Four fingers of a therapy glove are bent by actuators on their backs, and each finger needs something behind its fingertip pocket that keeps it close to the glove's back. It is sewn to both edges of that back, which is 24 mm wide, with its centre 32 mm behind the actuator's tip holder; the pocket's mouth lies 12.7 mm behind the same holder, and some of the finger's pad between the two should stay bare for feeling. At stall the finger pulls on it with about 7.5 N, and 80,000 a year are wanted.

A plain oblong of cloth is enough here. Both ends are sewn to the edges of the back, and it hangs under the finger as a U. It is die-cut from 2 mm neoprene and measures 47 by 16 mm, so blanks nest edge to edge with hardly any waste.

The length follows from the U: 24 mm wide over the outside, to meet the edges of the back, and 18 mm deep. That leaves 20 mm by 16 mm inside.

The 16 mm width spreads the load and leaves a window. The loop begins 24 mm behind the tip holder and the pocket ends at 12.7 mm, so about 11 mm stays bare, measured along the back. The two legs have 2 × 16 × 2 = 64 mm² of cloth, which 7.5 N loads to 0.12 MPa. There are no holes or shaped edges, so either end will do at the sewing machine.

CAD program (FreeCAD, mm):

```python
"""Finger loop."""

import math
import FreeCAD as App
import Part
from FreeCAD import Vector

cloth_t = 2
finger_w = 24
finger_pouch = (finger_w, 18, 11.5)  # width, depth under the rim, radius
loop_l = 16


def pouch(inset):
    """A solid U under a finger's back, this far inside the cloth's outer face."""
    width, depth, radius = finger_pouch
    x, bottom, r = width / 2 - inset, inset - depth, radius - inset
    cx, cz = width / 2 - radius, radius - depth
    y, mid = -loop_l / 2, r * math.sqrt(0.5)

    right_top, right_low = Vector(x, y, 0), Vector(x, y, cz)
    bottom_right, bottom_left = Vector(cx, y, bottom), Vector(-cx, y, bottom)
    left_low, left_top = Vector(-x, y, cz), Vector(-x, y, 0)
    edges = [
        Part.LineSegment(right_top, right_low).toShape(),
        Part.Arc(right_low, Vector(cx + mid, y, cz - mid), bottom_right).toShape(),
        Part.LineSegment(bottom_right, bottom_left).toShape(),
        Part.Arc(bottom_left, Vector(-cx - mid, y, cz - mid), left_low).toShape(),
        Part.LineSegment(left_low, left_top).toShape(),
        Part.LineSegment(left_top, right_top).toShape(),
    ]
    return Part.Face(Part.Wire(edges)).extrude(Vector(0, loop_l, 0))


result = pouch(0).cut(pouch(cloth_t))
Part.show(result)
```
